When a robot's wrist is bolted on, the drive shaft in the forearm must find the wrist's gear shaft. Design the sleeve that joins them. Distances run rearward from the inner ring of a bearing, which the sleeve holds in place.

- The gear shaft is Ø28.04, reaches 24 mm back, and has a 4 mm key that stands out by 1.5 mm. This joint stays closed.
- The drive shaft is Ø27.96 with the same key. Its end lies at 74.5 mm and may shift by 2 mm either way. It enters blind.
- Between the two, a Ø23 part turns at another speed, from 24.5 to 71 mm.
- An oil seal 38 × 52 × 7 runs on the sleeve, from 66 to 73 mm. It is fitted from the rear.
- A Ø50 hole surrounds the sleeve at about 83 mm, and from 84 mm on a Ø41 bore that turns at another speed.
- Peak 25 N m, 2,600 rpm. 400 a year.

One tube can do three jobs here: join the shafts, hold the bearing and serve as the seal's track. I turn it from C45, which can be induction-hardened just where the lip runs and stays soft enough to broach elsewhere.

It is 97 mm long and Ø38, as the seal asks. The track is ground, and a 2 mm cone down to 35.7 at the rear end lets the lip slide on unhurt.

Inside, the front 24 mm are bored to 28 and pressed on the gear shaft with 0.04 mm. The middle is 26 mm wide, 1.5 mm clear of the part that turns there. The rear bore of 28 takes the drive shaft with 0.04 mm of play, behind a cone that opens to 32 mm for the blind entry. Its step lies at 72 mm, 2.5 mm before the shaft's end, which covers the shift.

The keyway is 4.05 mm wide and broached through. It leaves 3.2 mm of wall, and 3.1 mm at its corners. As it runs through the pressed joint too, oil could get past the seal inside the sleeve and out along the front key. I therefore have the keyway filled with sealant round that key when the sleeve is pressed on. This joint stays closed, so the sealant is left undisturbed.

The part in CadQuery (millimetres):

```python
"""A5 coupling. z runs forward: the rear end is at z = -238, and the front face, against the bearing's inner ring, at z = -141."""

import cadquery as cq

LEAD_IN = 0.5
SEAL_CONE, SEAL_FLARE = 2, 2.3  # length and gain in diameter of the 30 degree lead-in that a seal or a blind fit passes
SLIDING_WAY = (4.05, 1.8)  # width and room in the hub; D10, in the hubs that are pushed on blind

start, end = -238, -141
outside = 38 / 2
inside = 28 / 2
middle = 26 / 2

# Outer and inner contour of the turned piece, as (radius, z)
outer = [
    (outside - SEAL_FLARE / 2, start),
    (outside, start + SEAL_CONE),
    (outside, end - LEAD_IN),
    (outside - LEAD_IN, end),
]
inner = [
    (32 / 2, start),
    (inside, start + 3),
    (inside, start + 25),
    (middle + LEAD_IN, start + 25),
    (middle, start + 25 + LEAD_IN),
    (middle, end - 24 - LEAD_IN),
    (middle + LEAD_IN, end - 24),
    (inside, end - 24),
    (inside, end - LEAD_IN),
    (inside + LEAD_IN, end),
]

sleeve = (
    cq.Workplane("XZ")
    .polyline(outer + inner[::-1])
    .close()
    .revolve(360, (0, 0, 0), (0, 1, 0))
)

width, room = SLIDING_WAY
keyway = cq.Workplane("XY", origin=(0, 0, start)).box(
    inside + room, width, end - start, centered=(False, True, False)
)
sleeve = sleeve.cut(keyway)  # broached through; sealant fills it round the front key at assembly

result = sleeve
```
